At the foot of each pole, one part must carry both the lower terminal bar and the pivot of the moving contacts. We need 12,000 a year.

Datum: the pivot's axis and the pole's middle. The pivot pin, 8 mm, turns in two bushes, 10 outside and 8 long, one at each end. The contacts' legs swing outside them, 64 apart. The bar's underside lies 19 above the axis; it has two M8 threads at ±12, 11 behind the axis. The case offers an upright ledge 21 behind, which ends 6 below the axis. Three M6 screws come through it from the rear, at 0 and ±24, 20 below. Side cheeks, 64.1 apart at the ledge and slightly more toward the front because of their draft, locate the part. The chamber's floor is 30 below the axis, and 20 mm are free in front.

The bar carries 630 A at 50 Hz. In a fault it pushes sideways with about 5 kN, and the contacts press the pivot rearward with about 5 kN, both estimated.

A solid block joins bar, pivot and ledge by the shortest way, and needs only sawing, drilling, countersinking, reaming and tapping. It is cut from aluminium bar: non-magnetic, so 630 A of alternating current does not heat it as it would steel.

It is 63.6 wide, which leaves about 0.25 mm to each cheek. In a fault the block can slip that far; then a cheek takes the bar's side force, just before the M6 screws would, since their 6.6 holes in the ledge leave them 0.3 mm. The legs keep 0.2 mm of play at each end. It is 30 deep and 46 high, from the bar down to 3 mm above the floor. No screw head fits into those 3 mm, so the bar's two M8 screws are countersunk from below.

The bore of 10 for the bushes runs right through, with 4 mm of metal in front and 1.5 to the M8 holes behind.

The pivot lies 6 mm above the ledge's edge, and the M6 screws 14 below it. A push of 5 kN therefore pulls on them with 5 x 6/14 = 2.1 kN, or 0.7 kN each. Their holes are 17 deep, nearly three diameters, because aluminium threads are soft.

The part in OpenSCAD (millimetres):

```openscad
// Pivot bracket. A solid block, bolted to the case's ledge between two cheeks: it carries the lower bar, and the moving contacts' pivot pin in two bushes.
// x = 0 is the pole's middle, y points to the rear and z up; the pivot's axis (CARRIER_AXIS) lies at y = 155, z = 72.

$fn = 96;

function row(count, pitch, middle = 0) = [for (k = [0 : count - 1]) middle + (k - (count - 1) / 2) * pitch];

eps = 0.01;
SIDES = [-1, 1];
PLAY = 0.2;  // between plates that turn side by side
CLEAR = 9;  // clearance hole, M8
LEDGE_Y = 176;
BAR_T = 10;
LOWER_Z = 96;
CARRIER_AXIS = [155, 72];  // y, z
CARRIER_W = 64;
PIVOT_W = CARRIER_W - 2 * PLAY;
PIVOT_Y = [146, LEDGE_Y];
PIVOT_Z = [45, LOWER_Z - BAR_T / 2];
PIVOT_SCREWS = [for (x = row(3, 24)) [x, 52]];  // x, z
PIVOT_THREAD = 17;
PIVOT_BUSH = [8, 10, 8];
BAR_SCREWS = [for (s = SIDES) [s * 12, 166]];  // x, y
BAR_SINK = 17.92;  // diameter of the countersinks; their screws work in shear and carry no current: tightened to 6 N m only, to spare the threads in the copper bar

module block() {
    translate([-PIVOT_W / 2, PIVOT_Y[0], PIVOT_Z[0]])
        cube([PIVOT_W, PIVOT_Y[1] - PIVOT_Y[0], PIVOT_Z[1] - PIVOT_Z[0]]);
}

module bush_bore() {
    translate([0, CARRIER_AXIS[0], CARRIER_AXIS[1]])
        rotate([0, 90, 0])
            cylinder(d = PIVOT_BUSH[1], h = PIVOT_W + 2 * eps, center = true);
}

module ledge_thread() {
    rotate([90, 0, 0])
        translate([0, 0, -eps])
            cylinder(d = 6, h = PIVOT_THREAD + eps);
}

// A through hole with a 90 degree countersink at its lower end
module bar_hole() {
    sink = (BAR_SINK - CLEAR) / 2;
    translate([0, 0, -eps]) {
        cylinder(d = CLEAR, h = PIVOT_Z[1] - PIVOT_Z[0] + 2 * eps);
        cylinder(r1 = BAR_SINK / 2 + eps, r2 = CLEAR / 2, h = sink + eps);
    }
}

difference() {
    block();
    bush_bore();
    for (p = PIVOT_SCREWS)
        translate([p[0], LEDGE_Y, p[1]])
            ledge_thread();
    for (p = BAR_SCREWS)
        translate([p[0], p[1], PIVOT_Z[0]])
            bar_hole();
}
```
